A shaking incubator moves each table on three cranks, one driven and two idling. We want one journal that fits all three and links crank to table.

Measure from the crank web's top face, on the journal's axis. Below it the web has a socket, 14.00 mm in diameter and 14 mm deep. A hole reamed for a tight 4 mm pin crosses the socket's axis 6 mm down. Above it, two ball bearings of 17 mm bore and 10 mm width sit in the table's arm, from 5 to 25 mm up. They must not creep along the journal. A plug closes the space 31 mm up.

The worst case is the driven crank: 700 N sideways, midway between the two bearings, turning at 400 rpm for days on end. That is the pull of 32 kg of table, tray and load on a 12.5 mm throw. Some spilled medium and 70% ethanol may reach it. With three to a deck and three decks to a stack, 400 stacks a year need 3,600.

The side force acts 15 mm above the socket, so the shank at the web's face decides the strength: 700 N × 15 mm / 269 mm³ = 39 MPa for 14 mm. The table's rocking adds to that, and fatigue life is still to be tested. Stainless 303 turns well and stands the spills.

- **Shank:** 14.04 mm in a 14.00 mm socket, a press fit. At 12 mm long it stops 2 mm short of the socket's bottom, so the shoulder seats on the web.
- **Pin hole:** at the middle of the shank, away from the highly bent section. It is 4.2 mm wide, so the pin still enters if the journal is pressed in slightly turned; the pin keeps the journal from working out.
- **Collar:** 21 mm across and 5 mm high, it bears on the web and carries the lower inner ring.
- **Top:** a circlip groove right above the bearings stops creep. The journal ends 29 mm up, 2 mm below the plug.

CAD program (build123d, mm):

```python
"""Journal. The crank web's top face lies at z = 79."""

from build123d import *

SEAT = 17.005
BEARING_W = 10
NECK_D = 21
SHAFT_RING = (16.2, 1.1)
WEB_Z = 62
WEB_H = 17
SHANK_D = 14
SHANK_L = 12
LEAD_IN = 0.5
CROSS_PIN_Z = WEB_Z + WEB_H - SHANK_L / 2
TABLE_Z = 104
UPPER_Z = TABLE_Z - 2 * BEARING_W
UP = (Align.CENTER, Align.CENTER, Align.MIN)
CUT = Mode.SUBTRACT


def upright(y):
    """The plane of (x, z) at y."""
    return Plane.XZ.offset(-y)


def on(plane, spots):
    return [plane.location * Pos(p) for p in spots]


def discs(*rows, mode=Mode.ADD):
    """Cylinders on the z axis: (diameter, from, to)."""
    for d, z0, z1 in rows:
        with Locations((0, 0, min(z0, z1))):
            Cylinder(d / 2, abs(z1 - z0), align=UP, mode=mode)


def holes(plane, spots, d, depth=5):
    """Holes that reach depth to both sides of the plane."""
    with Locations(*on(plane, spots)):
        Cylinder(d / 2, 2 * depth, mode=CUT)


foot, groove = WEB_Z + WEB_H, TABLE_Z + SHAFT_RING[1]
with BuildPart() as journal:
    discs((SHANK_D + 0.04, foot - SHANK_L, foot), (NECK_D, foot, UPPER_Z), (SEAT, UPPER_Z, TABLE_Z), (SHAFT_RING[0], TABLE_Z, groove), (SEAT, groove, TABLE_Z + 4))
    chamfer([journal.edges().sort_by(Axis.Z)[i] for i in (0, -1)], LEAD_IN)
    holes(upright(0), [(0, CROSS_PIN_Z)], 4.2, SHANK_D)

result = journal.part
```
